Design the rail that runs across the front of a small chest, above and below each drawer. It fits between two side frames 354 mm apart. Take the frame's front face as zero: the first 25 mm of each side frame is a post, and behind it a side rail continues in line. Both are 18 mm wide.

The rail's top must lie 18 mm above its underside, level with the drawer runners behind it. An open drawer rests on it close to both ends, near the front edge, with up to 230 N at each end if a child hangs on.

The rail also stops the drawer below. A catch 241 mm behind that drawer's face strikes the rail's rear edge at mid-length with 100 N. The drawer is 272 mm long. It must come out at least 150 mm and keep at least 90 mm inside. We build 20,000 of these a year for heated bedrooms.

The catch decides the depth. For 150 mm of travel the rail may be at most 91 mm deep; to keep 90 mm of drawer inside it needs at least 59 mm. I choose 70 mm, which gives a stroke of 171 mm and leaves 101 mm inside.

It is planed pine strip, 18 mm high and 354 mm long, sawn and bored in the ends. At this depth the catch hardly stresses it: 100 x 354 / 4 over 14,700 mm³ is 0.6 MPa.

Each end has two 8 mm dowel holes, 54 mm apart. The front one is 8 mm behind the face and leads into the post, close under the drawer's load. The rear one leads into the side rail. Together they keep the rail from twisting when a drawer presses on its front edge. The holes are 20 mm deep: 18 mm for a 30 mm dowel that sits 12 mm in the frame, and 2 mm for glue.

The part in CadQuery (millimetres):

```python
"""Front rail."""

import cadquery as cq

WIDTH = 390
DEPTH = 280
POST_W = 18
RAIL_H = 18
RAIL_R = 1
RAIL_D = 16  # rear cross rails and runners come from one strip
FRONT_RAIL_D = 70  # front rails and kickers come from another
OPENING = WIDTH - 2 * POST_W
DOWEL_L, DOWEL_ROOM = 30, 2
CROSS_DOWEL, CROSS_SEAT = 8, 12  # diameter, and depth in the post or side rail
CROSS_BORE = DOWEL_L - CROSS_SEAT + DOWEL_ROOM
POST_Y, RAIL_Y = (DEPTH - RAIL_D) / 2, DEPTH / 2 - FRONT_RAIL_D + RAIL_D / 2  # a front rail's dowels: into the post, and into the side rail
FRONT_DOWELS = [end * (POST_Y - RAIL_Y) / 2 for end in (-1, 1)]


def strip(length, width, height, radius=RAIL_R):
    """Planed stock along x with eased edges, centred on the origin."""
    return cq.Workplane("XY").box(length, width, height).edges("|X").fillet(radius)


depth = FRONT_RAIL_D
dowels = [(y, 0) for y in FRONT_DOWELS]

result = (
    strip(OPENING, depth, RAIL_H)
    .faces("<X")
    .workplane(centerOption="CenterOfBoundBox")
    .pushPoints(dowels)
    .hole(CROSS_DOWEL, CROSS_BORE)
    .faces(">X")
    .workplane(centerOption="CenterOfBoundBox")
    .pushPoints(dowels)
    .hole(CROSS_DOWEL, CROSS_BORE)
)
```
